Padlocks through this fixed collar and the rotary handle inside it lock an isolator switch at OFF, against 2.5 N m on the handle. With heights from the cover's top and places from the handle's axis, the 3 mm thick cover has a 19.3 mm opening, 3 mm pilots for 3.5 x 16 mm screws at (15, -15) and (-13, 17), and a 30 x 19 x 3 mm foam gasket to be squeezed to 2 mm; a coupling turns in the collar, 14.1 mm across up to 3.2 mm high, then an 11 mm neck with a 2 mm O-ring. The handle is a 58 mm dish from 9 to 27.5 mm high, over a 0.5 mm legend disc, with 8.8 mm wide arches up to 21.2 mm high at -60, 60 and 180 degrees; make 50,000 a year for IP65 and -25 to +40 °C.

The collar takes the padlocks and houses the coupling's O-ring. I mould it in PA6, which is tough enough for knocking shackles. A locked handle loads the collar's two screws with 2,500 / (21.2 + 21.4) = 59 N each.

At its narrowest, 58.8 mm, the ring's bore clears the handle by 0.4 mm. The ring is 25.5 mm high: 4.3 mm of wall above each arch keeps a shackle in. Blades from below form two arches. At 180 degrees a blade would break through the edge of the 64 mm plate, so a slide forms that one.

The 8 mm plate is hollow, with 2 mm walls, because a solid one would sink. Its rim and screw bosses land on the cover when the foam is down to 2 mm. At the O-ring the bore is 14.2 mm: 1.6 mm of room for a 2 mm cord, a 20% squeeze.

A boss 0.9 mm high stops a pressed handle before it rubs the legend.

The part in FreeCAD (millimetres):

```python
"""Collar."""

import FreeCAD as App
import Part
from FreeCAD import Vector
from math import cos, radians, sin, tan

DRAFT = 0.5
SHUT_OFF = 3
WALL = 3
FOAM_T = 3
FOAM_SQUEEZE = 1
PLATE, PLATE_H, RING_D, RING_BORE, RING_H = 64, 8, 62, 59.1, 25.5
LOCK_W, LOCK_H, LOCK_ANGLES = 8.8, 13.2, (-60, 60, 180)
DISH_Z = 9
GRIP_HOLE = 7.2
COLLAR_WALL, COLLAR_SEAT, COLLAR_SCREWS = 2, 4.5, [(15, -15), (-13, 17)]  # unequal places: the collar fits one way
HUB_D = 19
SEAL_BORE = 14.2
NECK_D = 11
GASKET_D, THRUST_D, THRUST_Z = 30, 16, DISH_Z - 0.1
SEAL_TOP, SEAL_ROOM = PLATE_H - COLLAR_WALL, 2.8
BEARING_D = SEAL_BORE + 2 * (WALL + SEAL_TOP - SEAL_ROOM / 2) * tan(radians(DRAFT))  # the drafted bore at its mouth
FIX_HOLE = 4


def drafted(z0, z1, size, at=(0, 0), taper=DRAFT):
    """A round prism of diameter size from z0 to z1, narrowing on its way."""
    height = abs(z1 - z0)
    end = size / 2 - height * tan(radians(taper))
    return Part.makeCone(size / 2, end, height, Vector(at[0], at[1], z0), Vector(0, 0, z1 - z0))


def rounded_square(size, radius, z):
    """The outline of a square with rounded corners, at height z."""
    c = size / 2 - radius
    corners = [(c, c), (-c, c), (-c, -c), (c, -c)]
    arcs = [
        Part.makeCircle(radius, Vector(x, y, z), Vector(0, 0, 1), 90 * i, 90 * i + 90)
        for i, (x, y) in enumerate(corners)
    ]
    edges = []
    for arc, following in zip(arcs, arcs[1:] + arcs[:1]):
        edges += [arc, Part.makeLine(arc.Vertexes[-1].Point, following.Vertexes[0].Point)]
    return Part.Wire(edges)


def drafted_square(z0, z1, size, radius, taper):
    """A square prism with rounded corners from z0 to z1, narrowing on its way."""
    inset = abs(z1 - z0) * tan(radians(taper))
    outlines = [rounded_square(size, radius, z0), rounded_square(size - 2 * inset, radius - inset, z1)]
    return Part.makeLoft(outlines, True, True)


def arch(angle, sill, length=12):
    """The arched room for one shackle, from inside the dish outward."""
    way = Vector(cos(radians(angle)), sin(radians(angle)), 0)
    across = Vector(-way.y, way.x, 0)
    rise = PLATE_H + LOCK_H - LOCK_W / 2 - sill
    foot = LOCK_W / 2 + rise * tan(radians(SHUT_OFF))

    def point(x, y):
        return way * 25 + across * x + Vector(0, 0, sill + y)

    left, right = point(-LOCK_W / 2, rise), point(LOCK_W / 2, rise)
    sides = Part.makePolygon([left, point(-foot, 0), point(foot, 0), right])
    top = Part.Arc(right, point(0, rise + LOCK_W / 2), left).toShape()
    return Part.Face(Part.Wire(sides.Edges + [top])).extrude(way * length)


def lock_opening(angle, foot, inner, outer):
    """An arch through a round wall, open downward so that a blade of the mould's core forms it."""
    top = PLATE_H + LOCK_H + 1
    spread = 2 * (top - foot) * tan(radians(SHUT_OFF))
    blade = drafted(foot, top, outer + spread, taper=SHUT_OFF)
    blade = blade.cut(drafted(top, foot, inner - 0.2, taper=SHUT_OFF))
    return blade.common(arch(angle, foot))


def collar_openings():
    return [lock_opening(angle, 0, RING_BORE, RING_D - 0.2) for angle in LOCK_ANGLES[:2]]


def fillet_top(shape, z, radius):
    """Rounds the edges that lie at height z."""
    return shape.makeFillet(radius, [e for e in shape.Edges if abs(e.CenterOfMass.z - z) < 0.01])


collar = drafted_square(0, PLATE_H, PLATE, 3, 2)
collar = fillet_top(collar, PLATE_H, 1.2)
collar = collar.fuse(drafted(PLATE_H - 1.5, RING_H, RING_D)).removeSplitter()
collar = collar.cut(drafted(RING_H, PLATE_H, RING_BORE))
collar = fillet_top(collar, RING_H, 0.4)
for opening in [*collar_openings(), arch(LOCK_ANGLES[2], PLATE_H)]:
    collar = collar.cut(opening)
collar = collar.removeSplitter()

# hollow underside with gasket land, screw bosses and the coupling's bearing
collar = collar.cut(drafted_square(0, SEAL_TOP, PLATE - 2 * COLLAR_WALL, 1, 2))
land = drafted(SEAL_TOP, FOAM_T - FOAM_SQUEEZE, GASKET_D - 3).cut(drafted(0, SEAL_TOP, GASKET_D - 7))
hub = drafted(SEAL_TOP, -WALL, HUB_D)
bosses = [drafted(SEAL_TOP, 0, 10.5, at) for at in COLLAR_SCREWS]
collar = collar.multiFuse([land, hub, *bosses]).removeSplitter()
for at in COLLAR_SCREWS:
    collar = collar.cut(drafted(PLATE_H, COLLAR_SEAT, GRIP_HOLE, at))
    collar = collar.cut(drafted(0, COLLAR_SEAT, FIX_HOLE, at))
collar = collar.cut(drafted(-WALL, SEAL_TOP, BEARING_D))
collar = collar.cut(drafted(-WALL, 1.5 - WALL, SEAL_BORE + 0.8, taper=20))  # lead-in for the O-ring
collar = collar.fuse(drafted(PLATE_H, THRUST_Z, THRUST_D))  # keeps a pressed handle off the legend
collar = collar.cut(Part.makeCylinder((NECK_D + 0.4) / 2, DISH_Z - SEAL_TOP, Vector(0, 0, SEAL_TOP)))

result = collar.removeSplitter()
Part.show(result)
```
